On top of the small charge board in a toy drone's battery, each pole needs a hard contact that a spring leaf 3.5 mm wide rides onto from one end and presses with up to 2 N. The board, whose upper face is the datum, is 0.8 mm thick and offers two 1.4 mm holes 5.8 mm apart along the sliding direction; the contact surface must lie 1.0 mm above the board, under a window 4.9 mm wide. Currents are 4 A in flight and 10.5 A in bursts, batteries are changed often, and 400,000 are needed a year.

A pad on the board itself would lie 1 mm too low, so I bridge the height with a stamped strip of 0.3 mm brass C260. It forms easily, solders well and conducts, and gold plating keeps the rubbing face from tarnishing.

The bridge is 4.6 mm wide, which nearly fills the window and leaves the 3.5 mm leaf room to wander sideways. Its two ends bend down into legs with a 0.6 mm outer radius. The leaf climbs that curve instead of hitting an edge.

The legs stand on the board with their full width, so the spring's push goes into the board and not into the solder. Below each leg a tag 1.2 mm wide and 1.2 mm long passes through its hole and shows 0.4 mm beyond for soldering. In flight, 4 A through two tags of 1.2 x 0.3 mm is about 6 A/mm², which is modest over so short a path.

The part in CadQuery (millimetres):

```python
"""Contact plate. A bridge that stands on z = 0, the charge board's face, with a solder tag under each leg."""

import cadquery as cq

PLATE = (4.6, 5.8, 0.3, 1)  # width, from leg to leg, thickness, height
PLATE_TAG = (1.2, 1.2, 1.4)  # width, length, hole

width, span, thick, height = PLATE
tag, length, _ = PLATE_TAG


def side(grow):
    return (
        cq.Workplane("XY", origin=(0, 0, -length))
        .box(width, span - thick + 2 * grow, length + height - thick + grow, centered=(True, True, False))
        .edges("|X and >Z")
        .fillet(thick + grow)
    )


beside_tags = (
    cq.Workplane("XY", origin=(0, 0, -length))
    .rarray(width + tag, 1, 2, 1)
    .rect(width, 2 * span)
    .extrude(length)
)
plate = side(thick).cut(side(0)).cut(beside_tags)

result = plate
```
